A rubber tyre, 58.2 mm in bore and 8 mm wide, needs a centre that joins it to a gearmotor's output shaft on a toy-sized robot car used indoors. Measured from the tyre's middle plane, the shaft ends 1.0 mm outward. It is 5.4 mm in diameter and 3.7 mm over two flats, tapers by 0.6° a side toward its tip, and takes a 2 x 8 mm tapping screw with a 5.2 mm head in its end. The gearbox's bearing boss, 8 mm across, comes to 6.6 mm inward of the plane, and bolt heads 9 to 15 mm from the axis come to 5.5 mm inward. The drive gives up to 0.08 N m, and the wheel carries up to 9 N. We need 6,000 a year.

Flats, a thin web and a rim in one piece, 6,000 times a year, point to injection moulding; ABS is tough enough and holds its size. The tool parts on the small bead round the rim, where the tyre hides both the parting line and the gate.

The rim is 59.5 mm across, so the tyre sits stretched by 1.3 mm, and the 0.4 mm bead bites into it. The hub runs inward to 0.3 mm from the bearing boss, which gives the flats about 7 mm of length. Torque puts about 80 / 2.6 = 31 N on each flat, over 14 mm²: 2 MPa. The bore tapers like the shaft, with 0.1 mm of play over the flats.

The shaft stops against a 1.6 mm floor, and the screw only holds the wheel on. Its head sits in a recess in a raised boss. The web is 2.2 mm thick, with eight 7.3 mm holes that leave 6.3 mm between them.

The part in FreeCAD (millimetres):

```python
"""Wheel centre."""

import math
import FreeCAD as App
import Part
from FreeCAD import Vector

DRAFT = 0.6
tyre_w = 8
rim_d, rim_wall = 59.5, 1.7
bead_w, bead_h = 2, 0.4  # rib that bites into the tyre
web_face, web_t, dish_d = 1.5, 2.2, 48
web_hole_count, web_hole_d, web_hole_circle = 8, 7.3, 35.5
boss_d, boss_top_d, boss_face = 19.5, 15, 3.2
screw_seat_d, screw_seat, screw_seat_t = 6.2, 2.6, 1.6
hub_d, hub_end = 8.8, -6.3
shaft_d = 5.4
shaft_flats = 3.7
hub_play = 0.1
wheel_screw_d = 2


def drafted(d, flats, start, end):
    """A flatted prism from z = start, where it has this outline, narrowing by the draft toward z = end."""
    w = widening(start, end)
    cone = Part.makeCone(d / 2, (d - w) / 2, end - start, Vector(0, 0, start))
    wedge = Part.Face(Part.makePolygon([
        Vector(-flats / 2, -d, start), Vector(flats / 2, -d, start),
        Vector((flats - w) / 2, -d, end), Vector(-(flats - w) / 2, -d, end),
        Vector(-flats / 2, -d, start)])).extrude(Vector(0, 2 * d, 0))
    return cone.common(wedge)


def widening(start, end):
    """What the draft adds to a width between two heights."""
    return 2 * abs(end - start) * math.tan(math.radians(DRAFT))


def profile(corners):
    """A face in the XZ plane from (x, z, fillet radius) corners, the last one sharp."""
    points = [Vector(x, 0, z) for x, z, radius in corners]
    edges = []
    last = points[-1]
    for i, p in enumerate(points):
        radius = corners[i][2]
        if radius:
            u = (points[i - 1] - p).normalize()
            v = (points[(i + 1) % len(points)] - p).normalize()
            half = u.getAngle(v) / 2
            setback = radius / math.tan(half)
            middle = p + (u + v).normalize() * (radius / math.sin(half) - radius)
            start, end = p + u * setback, p + v * setback
            edges.append(Part.LineSegment(last, start).toShape())
            edges.append(Part.Arc(start, middle, end).toShape())
            last = end
        else:
            edges.append(Part.LineSegment(last, p).toShape())
            last = p
    return Part.Face(Part.Wire(edges))


r, side, web_back = rim_d / 2, tyre_w / 2, web_face - web_t
lean = widening(0, side) / 2
shaft_stop = screw_seat - screw_seat_t

section = profile([
    (0, screw_seat, 0),
    (screw_seat_d / 2, screw_seat, 0),
    (screw_seat_d / 2, boss_face, 0),
    (boss_top_d / 2, boss_face, 1.5),
    (boss_d / 2, web_face, 1.5),
    (dish_d / 2, web_face, 5),
    (r - rim_wall, side - 0.5, 0),
    (r - rim_wall + 0.2, side, 0),
    (r - lean, side, 0),
    (r, bead_w / 2, 0),
    (r + bead_h, bead_w / 2 - bead_h, 0),
    (r + bead_h, bead_h - bead_w / 2, 0),
    (r, -bead_w / 2, 0),
    (r - lean, -side, 0),
    (r - rim_wall, -side, 0),
    (r - rim_wall - 2 * lean, web_back + 1, 0.6),
    (dish_d / 2 + 1.5, web_back, 0),
    (boss_d / 2 - 0.7, web_back, 0),
    (boss_top_d / 2 - 0.7, boss_face - web_t, 0),
    (hub_d / 2 + 2 * lean, boss_face - web_t, 0.6),
    (hub_d / 2, hub_end, 0),
    (0, hub_end, 0),
])
centre = section.revolve(Vector(0, 0, 0), Vector(0, 0, 1), 360)

for i in range(web_hole_count):
    angle = 2 * math.pi * i / web_hole_count
    position = Vector(web_hole_circle / 2 * math.cos(angle), web_hole_circle / 2 * math.sin(angle), -10)
    centre = centre.cut(Part.makeCylinder(web_hole_d / 2, 20, position))

centre = centre.cut(drafted(shaft_d + hub_play, shaft_flats + hub_play, hub_end, shaft_stop))  # takes the 5.4 x 3.7 shaft of a BO gearmotor
# the mouth of the shaft hole, without the hub's outer circle
mouth = [e for e in centre.Edges if abs(e.CenterOfMass.z - hub_end) < 1e-3 and e.Length < hub_d]
centre = centre.makeChamfer(0.4, mouth)
centre = centre.cut(Part.makeCylinder(wheel_screw_d / 2 + 0.15, 20, Vector(0, 0, -10)))

result = centre
Part.show(result)
```
